A gripper's air cylinder is closed at its open end by this plug, which also ends the piston's upward stroke. It rests on a shoulder, the datum, in a 45 mm seat; a DIN 472 snap ring lies in a groove that starts 5 mm above the shoulder, with eyes reaching in to 17.5 mm from the axis, and the rim around it ends at 10.5 mm. An O-ring 41 x 1.78 must seal it at 8 bar and 5 to 60 °C. The piston's flat crown, 39.6 mm across, has to stop 2.3 mm below the shoulder, pushing with up to 2.3 kN, and air entering from the side at that level must still reach the crown to drive it back. Yearly need: 400.

Everything here is round, so the plug is turned from bar, boss first, with the underside finished in a collet. 6061-T6 is strong enough: even as a plain 5 mm plate held at its edge, it would see about 100 MPa from 2.3 kN at the centre. It is anodised.

The flange is 44.92 mm across and 5 mm thick, which fills the space between shoulder and snap ring. Its O-ring groove has a 42.2 mm root. That leaves 1.4 mm for a 1.78 mm cord, a squeeze of about 21%.

Underneath, a stop 2.3 mm high sets the end of the stroke. It is only 16 mm across, so most of the crown stays open to the air when the piston rests on it.

On top, a boss 28 mm across and 5 mm high stays 3.5 mm clear of the ring's eyes and below the rim.

The model, in FreeCAD:

```python
"""Plug."""

import FreeCAD as App
import Part
from FreeCAD import Vector

LEAD_IN, EDGE = 0.5, 0.3  # chamfers where a piece enters, and on other edges
TOOL_R = 0.5  # in turned inside corners
FLOOR_Z = 48
SEAT_Z = 118.5
STROKE = 8.7
PISTON_L = 59.5
PLUG_D, FLANGE_T = 44.92, 5
BOSS_D, BOSS_H = 28, 5
STOP_D, STOP_H = 16, SEAT_Z - (FLOOR_Z + STROKE + PISTON_L)  # ends the opening stroke
ORING_GROOVE_D, ORING_GROOVE_W = 42.2, 2.4
ORING_GROOVE_Z = (FLANGE_T - ORING_GROOVE_W) / 2


def circles(shape, d, *heights):
    """The circular edges of diameter d at the given heights."""
    return [e for e in shape.Edges
            if isinstance(e.Curve, Part.Circle) and abs(e.Curve.Radius - d / 2) < 1e-4
            and any(abs(e.Curve.Center.z - z) < 1e-4 for z in heights)]


def groove(outer_d, root_d, z, width):
    """The ring to cut for an outside groove, from z up."""
    ring = Part.makeCylinder(outer_d / 2 + 1, width, Vector(0, 0, z))
    return ring.cut(Part.makeCylinder(root_d / 2, width + 2, Vector(0, 0, z - 1)))


stop = Part.makeCylinder(STOP_D / 2, STOP_H, Vector(0, 0, -STOP_H))
flange = Part.makeCylinder(PLUG_D / 2, FLANGE_T)
boss = Part.makeCylinder(BOSS_D / 2, BOSS_H, Vector(0, 0, FLANGE_T))

plug = flange.multiFuse([stop, boss]).removeSplitter()
plug = plug.cut(groove(PLUG_D, ORING_GROOVE_D, ORING_GROOVE_Z, ORING_GROOVE_W))

plug = plug.makeFillet(TOOL_R, circles(plug, STOP_D, 0) + circles(plug, BOSS_D, FLANGE_T))
plug = plug.makeChamfer(LEAD_IN, circles(plug, PLUG_D, 0) + circles(plug, BOSS_D, FLANGE_T + BOSS_H))
plug = plug.makeChamfer(EDGE, circles(plug, STOP_D, -STOP_H)
                        + circles(plug, PLUG_D, ORING_GROOVE_Z, ORING_GROOVE_Z + ORING_GROOVE_W, FLANGE_T))

result = plug
Part.show(result)
```
